Under a stabilized camera platform, three pivots meet at one centre, which is the datum. This part links the platform to the last, vertical pivot.

- Platform: flat underside 84 mm below the datum.
- Link: a barrel 38 mm across, from 125 to 153 mm below, turning ±4 degrees. Its arm leaves toward +y, rising at 15 degrees. A 1 mm shim lies above it. Inside are two ball bearings, whose inner rings the shaft's head draws up against the shim.
- Pivot shaft: 12 mm, with a 16 mm head at its lower end that must be able to slide while the shaft is drawn up. The part holds it above and below the barrel.
- An M5 screw with a 15 mm washer draws the shaft up from above, and a key must reach it through the platform side.
- Load: 780 N at the datum, in any direction, without play.
- A fixed base lies 164 mm below. The platform leans about the datum, up to 2.6 degrees, where a 6 mm pin below the shaft's head meets a rubber ring in the base.
- Make 30 a year.

A side load at the datum works on a long lever. With the shaft held at 121 and 157 mm, the lower ear gets 780 x 121 / 36 = 2.6 kN. It bends the back wall, which is 15 mm thick and 32 wide: 2.6 kN x 33 mm / 1,200 mm³ = 72 MPa. A load across the wall adds twist, about 50 MPa of shear. 7075 bears both.

So it is a C, milled from plate and open toward +y, where the link's arm comes out. The lower ear is 6 mm thick. The upper one runs solid up to the foot, apart from a 17 mm well that lets washer and key down to the shaft's end.

The shaft's bores are reamed in line through both ears. The lower is 16 mm, so the head slides until the rings are tight; an M3 set screw then takes its play. Four M5 screws hold the foot to the platform. The part ends 4 mm above the base; at full lean about 3 mm are left.

The part in CadQuery (millimetres):

```python
"""Carrier. The origin is the datum; x points down, y is the brief's y, and z runs across the part."""

import cadquery as cq

PITCH = {3: 0.5, 4: 0.7, 5: 0.8, 8: 1.25}
LINK_HALF = 16
EAR_IN = 118
EAR_OUT = 160
EAR = 6
EAR_TIP = 13
PIVOT_D = 12
PIVOT_HEAD_D = 16
PIVOT_KEY_D = 17  # the way to the yaw pivot's screw
PLATFORM_Z = -84
CARRIER_SCREWS = [(x, y) for x in (-9, 9) for y in (-31, 27)]


def drill(x, d, depth, points=((0, 0),)):
    """Holes along +x that start at x, with their centres at points (y, z)."""
    return cq.Workplane("YZ", origin=(x, 0, 0)).pushPoints(points).circle(d / 2).extrude(depth)


top = -PLATFORM_Z
carrier = (
    cq.Workplane("XY", origin=(0, 0, -LINK_HALF))
    .polyline([
        (top, -42),
        (EAR_OUT, -42),
        (EAR_OUT, EAR_TIP),
        (EAR_OUT - EAR, EAR_TIP),
        (EAR_OUT - EAR, -27),
        (EAR_IN + EAR, -27),
        (EAR_IN + EAR, EAR_TIP),
        (top + 10, EAR_TIP),
        (top + 10, 35),
        (top, 35),
    ])
    .close()
    .extrude(2 * LINK_HALF)
)
for x, y, radius in [
    (EAR_OUT, -42, 14),
    (EAR_OUT - EAR, -27, 5),
    (EAR_IN + EAR, -27, 5),
    (top + 10, EAR_TIP, 5),
]:
    carrier = carrier.edges(cq.selectors.NearestToPointSelector((x, y, 0))).fillet(radius)

# The shaft's bore through both ears, and the set screw that holds it
carrier = (
    carrier
    .cut(drill(top, PIVOT_KEY_D, EAR_IN - top))
    .cut(drill(EAR_IN, PIVOT_D, EAR_OUT - EAR_IN))
    .cut(drill(EAR_OUT - EAR, PIVOT_HEAD_D, EAR))
    .cut(
        cq.Workplane("XZ", origin=(EAR_OUT - EAR / 2, EAR_TIP, 0))
        .circle(3 / 2)
        .extrude(EAR_TIP - 3)
    )
)

# Blind threads have their tap drill three pitches deeper
tapped = [(y, x) for x, y in CARRIER_SCREWS if y < 0]
carrier = (
    carrier
    .cut(drill(top, 5, 10, [(y, x) for x, y in CARRIER_SCREWS]))
    .cut(drill(top, 5 - PITCH[5], 10 + 3 * PITCH[5], tapped))
)

result = carrier
```
